We need 50 of these a year. Each closes one side of a servo's housing in a small indoor robot and carries the servo by its lugs. Datum: the servo's shaft, x toward the far end of its case.

- Servo case: 40.7 x 20.5 mm, centred at x = 10. It passes through the part until its lugs rest on the outside.
- Lugs: 55 mm long overall and 19 mm wide, with screw holes at x = -14.75 and 34.75, 5 mm either side of the middle.
- The lead leaves the case's near end 20.8 mm below the lugs, through a grommet 5.2 mm wide that stands out 1.5 mm. It must go through with the servo.
- Two housing walls, 2.8 to 3.2 mm thick, meet the part squarely at the same two x positions. Each has a tab 20 mm wide and 2.7 mm high, with a 4-40 screw running through it.
- Stall torque is 1.2 N m about the shaft.

The plate is a flat frame with a servo-sized opening, so I cut it from 3 mm acrylic on the laser. That is also thicker than the tabs are high, so they never lift the lugs.

The window is 41.2 x 21 mm, 0.5 mm over the case each way. Slots of 20.3 x 3.3 mm take the thickest walls and lie directly under the lug holes. Each screw runs through lug, slot and wall, so the plate needs no screw holes. The stall torque goes from the lugs to the walls as 1.2 / 0.0495 = 24 N at each end, with little bending in the plate.

At the near end a tapering notch, 5.7 mm wide at the window's edge, reaches 5.2 mm past the window and opens into the slot. Grommet and lead pass there before the wall's tab fills the slot.

The outline is 60 x 30 mm with rounded corners. It leaves 4.5 mm beside the window and 3.6 mm outside each slot.

CAD program (CadQuery, mm):

```python
"""Window plate."""

import math
import cadquery as cq

T, T_TOL = 3.0, 0.2  # acrylic sheet; each sheet is gauged, and only 2.8 to 3.2 is cut
SLOT_PLAY = T_TOL + 0.1
SLOT = T + SLOT_PLAY
TAB = 20
EDGE_R = 2.5
SHAFT_OFF = 10  # shaft to the middle of the case
LUG_PITCH = 49.5
NEAR, FAR = SHAFT_OFF - LUG_PITCH / 2, SHAFT_OFF + LUG_PITCH / 2
WINDOW = (41.2, 21)
NOTCH_W, NOTCH_R, NOTCH_L = 6.2, 2, 5.2  # at a window's end, under the lug: grommet and lead pass here
PLATE_L = 60
PLATE_W = 30


def rounded_plate(length, width, r):
    """A plate with rounded corners, round the middle of the case."""
    return (
        cq.Workplane("XY", origin=(SHAFT_OFF, 0, 0))
        .rect(length, width)
        .extrude(T)
        .edges("|Z")
        .fillet(r)
    )


def servo_window():
    """The window of a servo whose shaft is at the origin, and the notch for its lead."""
    end = SHAFT_OFF - WINDOW[0] / 2
    x0, y0 = end + 1, NOTCH_W / 2
    x1 = end - NOTCH_L + NOTCH_R
    # the notch's sides run from the window tangent to its round end
    a = math.atan2(y0, x0 - x1) + math.acos(NOTCH_R / math.hypot(x0 - x1, y0))
    tx, ty = x1 + NOTCH_R * math.cos(a), NOTCH_R * math.sin(a)
    notch = (
        cq.Workplane("XY")
        .moveTo(x0, y0)
        .lineTo(tx, ty)
        .threePointArc((x1 - NOTCH_R, 0), (tx, -ty))
        .lineTo(x0, -y0)
        .close()
        .extrude(T)
    )
    return rounded_plate(*WINDOW, 0.5).union(notch)


# Slots for two spacers under a servo's lugs
slots = (
    cq.Workplane("XY")
    .pushPoints([(NEAR, 0), (FAR, 0)])
    .rect(SLOT, TAB + SLOT_PLAY)
    .extrude(T)
)

plate = rounded_plate(PLATE_L, PLATE_W, EDGE_R).cut(slots).cut(servo_window())

result = plate
```
